Under a motor's cable hood we need a seal that also holds the two cables from below. A separate cap, pressed down by the hood's roof, holds them from above. Datum: middle of the hood's foot, z = 0; x forward, z up.

- Hood: foot 33.5 × 32. Screws at (±8.3, ±12.7) have 4.8 collars below the foot and towers of about 4.8 radius above z = 2.8 and 2.9 below it.
- Motor: nearly flat face at z = -1.5, falling to -1.86 where its parts taper, with an opening about 15.5 wide from x = -9.7 to 6.2.
- Cables: 6 and 4.5 across, axes at z = 4.2, crossing x = 8.3 at y = -2.1 and 4.0, both turned 25 degrees toward +y. The cap meets this part at z = 4.2.
- A plug 13.9 × 4.4 passes down through the seal, x = -8.0 to -3.5, and the 6 mm cable's leads beside it.
- Cable tie: a strap 2.5 wide, drawn tight round both jackets just behind this part and the cap. Its head lies above the cables and is 4.0 long along them.

Each cable sees pulls of 60 N. IP30, traces of machine oil, casing near 100 °C. Annual quantity 20,000.

Seal and lower cable grip are one pressing in NBR, which stands oil and grips a cable jacket well; 100 °C is near its limit.

The pad is 2.1 thick for a gap of 1.5 to 1.86. Squeezing all of it by up to 29 % would load the hood's small screws, so the underside is relieved by 0.5 inside a rim 2 wide, and the rim does the sealing, squeezed by only 11 % where the gap is widest. Holes of 4.8 fit the screw collars, which limit the squeeze. A window 11.5 × 15 passes the plug and the leads.

In front of the window stands a block 18 wide, which ends at z = 4.2, the cables' middle. The cables can thus be laid in from above instead of being threaded through the grip. The grooves are 0.85 of each cable's diameter, 5.1 and 3.8, so the rubber grips once the cap is pressed down.

The block's back face is square to the cables, a flat stop for the cable tie. The tie is needed: the rubber presses with roughly 0.6 MPa on 170 mm² of each jacket, which at a friction of 0.2 with oil holds some 20 N of the 60. Pull each cable with 60 N at 100 °C, tie fitted, before production starts. Low wings, 22 across and 0.3 taller than the space under the screw pockets, close the gaps at the sides.

CAD program (build123d, mm):

```python
"""Grommet. A pad under the outlet, with the lower half of the block that shuts the outlet and grips both cables."""

import math
from build123d import *

NOTCH_W = 6.6  # open pocket round a screw head
WAY_W = 15.0
M25_CLEAR = 2.7
WALL, DRAFT = 2.0, 1.0
OUTLET_L = 33.5
OUTLET_W = 32.0
OUTLET_H = 13.5
SHOULDER_H = 4.8
OUTLET_PITCH_L, OUTLET_PITCH_W, TOWER_T = 16.6, 25.4, 1.6
PAD_T = 2.1
PAD_LIP = 0.8
PAD_SINK = 0.1
PAD_RIM, PAD_RELIEF = 2.0, 0.5  # only the pad's rim is squeezed, by 11 to 29 %
COLLAR_D, COLLAR_L = 4.8, 1.65  # the outlet's screws clamp these onto the motor
WINDOW_L = 11.5  # in the pad; the encoder plug passes it
GRIP_REAR, GRIP_FRONT, GRIP_W, WING_W = 0.5, 12.8, 18.0, 22.0  # the block that grips the cables, and its wings under the screw pockets
GRIP_FACE = -4.0  # its back face, square to the cables and measured along them
GRIP_SQUEEZE, GRIP_SEAL = 0.8, 0.3  # squeezed by so much from above and below, and against the screw towers
GRIP_HOLES = 0.85  # of the cables' diameters
MOTOR_CABLE_D = 6.0
ENCODER_CABLE_D = 4.5
MOTOR_CABLE_Y, ENCODER_CABLE_Y, CABLE_H, CABLE_SKEW = -2.1, 4.0, 4.2, 25  # the cables leave forward, turned toward +y


def polar(r, degrees):
    return r * math.cos(math.radians(degrees)), r * math.sin(math.radians(degrees))


def slope(height, degrees):
    return height * math.tan(math.radians(degrees))


OUTLET_SIDES = (-OUTLET_PITCH_W / 2, OUTLET_PITCH_W / 2)
CABLE_WAY = (*polar(1, CABLE_SKEW), 0)
CABLE_SECTION = Plane(origin=(OUTLET_PITCH_L / 2, MOTOR_CABLE_Y, CABLE_H), x_dir=(*polar(1, CABLE_SKEW + 90), 0), z_dir=CABLE_WAY)
JACKETS = [(0, MOTOR_CABLE_D), ((ENCODER_CABLE_Y - MOTOR_CABLE_Y) * CABLE_WAY[0], ENCODER_CABLE_D)]  # place across that section, diameter
OUTLET_POCKETS = [Location((x, y), math.copysign(90, y)) for x in (-OUTLET_PITCH_L / 2, OUTLET_PITCH_L / 2) for y in OUTLET_SIDES]


def grip_outline(width, tower):
    """The rubber block from above: pressed between the two front screw towers, its back square to the cables."""
    with BuildSketch() as outline:
        with Locations((GRIP_REAR, 0)):
            Rectangle(GRIP_FRONT - GRIP_REAR, width, align=(Align.MIN, Align.CENTER))
        with Locations(Location((OUTLET_PITCH_L / 2, MOTOR_CABLE_Y), CABLE_SKEW) * Pos(GRIP_FACE, 0)):
            Rectangle(OUTLET_L, OUTLET_W, align=(Align.MAX, Align.CENTER), mode=Mode.SUBTRACT)
        with Locations(*OUTLET_POCKETS):
            Circle(tower / 2 + TOWER_T - slope(OUTLET_H - SHOULDER_H, DRAFT) - GRIP_SEAL, mode=Mode.SUBTRACT)
    return outline.sketch


def cable_grooves():
    with BuildPart() as grooves:
        with BuildSketch(CABLE_SECTION.offset(GRIP_FACE - 1)):
            for aside, d in JACKETS:
                with Locations((aside, 0)):
                    Circle(GRIP_HOLES * d / 2)
        extrude(amount=OUTLET_L / 2)
    return grooves.part


with BuildPart() as grommet:
    length, width, middle = OUTLET_L + PAD_LIP - 0.2, OUTLET_W - 0.2, (PAD_LIP / 2 + 0.1, 0)
    with BuildSketch(Plane.XY.offset(PAD_SINK)):
        with Locations(middle):
            RectangleRounded(length, width, 0.5)
        with Locations((GRIP_REAR - WINDOW_L / 2, 0)):
            RectangleRounded(WINDOW_L, WAY_W, 1.5, mode=Mode.SUBTRACT)
        with Locations(*OUTLET_POCKETS):
            Circle(COLLAR_D / 2, mode=Mode.SUBTRACT)
    extrude(amount=-PAD_T)
    with BuildSketch(Plane.XY.offset(PAD_SINK - PAD_T)):
        with Locations(middle):
            RectangleRounded(length - 2 * PAD_RIM, width - 2 * PAD_RIM, 0.5)
    extrude(amount=PAD_RELIEF, mode=Mode.SUBTRACT)
    extrude(Pos(Z=-COLLAR_L - GRIP_SQUEEZE) * grip_outline(GRIP_W, NOTCH_W), COLLAR_L + GRIP_SQUEEZE + CABLE_H)
    extrude(grip_outline(WING_W, M25_CLEAR), SHOULDER_H - WALL + GRIP_SEAL)
    add(cable_grooves(), mode=Mode.SUBTRACT)

result = grommet.part
```
